A small gearmotor swings a wiper over a camera window. Its shaft needs something that strikes two fixed stops, which limit the sweep and give the motor's counter its zero.

- Shaft: 2.98 mm diameter, with a flat 1 mm from its centre. The striking side must point away from the flat.
- It works in a pocket 8 mm deep: 10.4 mm wide round the shaft, opening to a sector of 11 mm radius.
- The pocket's two flanks are the stops. Each lies parallel to a radius and 2 mm beside it; the two radii are 120° apart, and that is the sweep.
- The motor gives 0.15 N m, and up to 0.3 N m when it stalls on a stop, at every power-up and after each wipe.
- It must not slip on the shaft, and must come off with a small key.
- Dry, behind a seal. 200 a year.

Stop faces 2 mm beside their radii mean a lever 4 mm wide: each flank then meets its stop flat, after exactly 120°.

It is cut by laser from 4.76 mm 5052 sheet, which leaves about 1.6 mm free on each side in the 8 mm pocket. The hub is 9 mm across and the lever reaches 10 mm from the shaft's centre, 1 mm short of the pocket's wall.

Stalled, the tip presses with 0.3 N m / 10 mm = 30 N. At the hub that bends it with 30 × 5.5 / (4.76 × 4² / 6) = 13 MPa, so aluminium is strong enough.

The bore is reamed to 3 mm. An M2 set screw, opposite the lever, presses on the shaft's flat. It locks the lever against turning and sets its direction, and the hub's 3 mm wall gives it 2.5 mm of thread.

CAD program (CadQuery, mm):

```python
"""Wiper lever. At power-up and after each wipe the motor creeps it against the park stop; when the counts cease, they are zeroed."""

import cadquery as cq

HEAVY_T = 4.76
WIPER_LEVER_D = 9
WIPER_LEVER_L = 10
WIPER_LEVER_W = 4

arm = (
    cq.Workplane("XY")
    .box(WIPER_LEVER_L, WIPER_LEVER_W, HEAVY_T, centered=(False, True, False))
    .translate((-WIPER_LEVER_L, 0, 0))
    .edges("|Z and <X")
    .fillet(1)
)

cross_hole = (
    cq.Workplane("YZ", origin=(0, 0, HEAVY_T / 2))
    .circle(2 / 2)
    .extrude(WIPER_LEVER_D)
)

result = (
    cq.Workplane("XY")
    .circle(WIPER_LEVER_D / 2)
    .extrude(HEAVY_T)
    .union(arm)
    .faces(">Z")
    .workplane(origin=(0, 0, HEAVY_T))
    .hole(3)
    .cut(cross_hole)
)
```
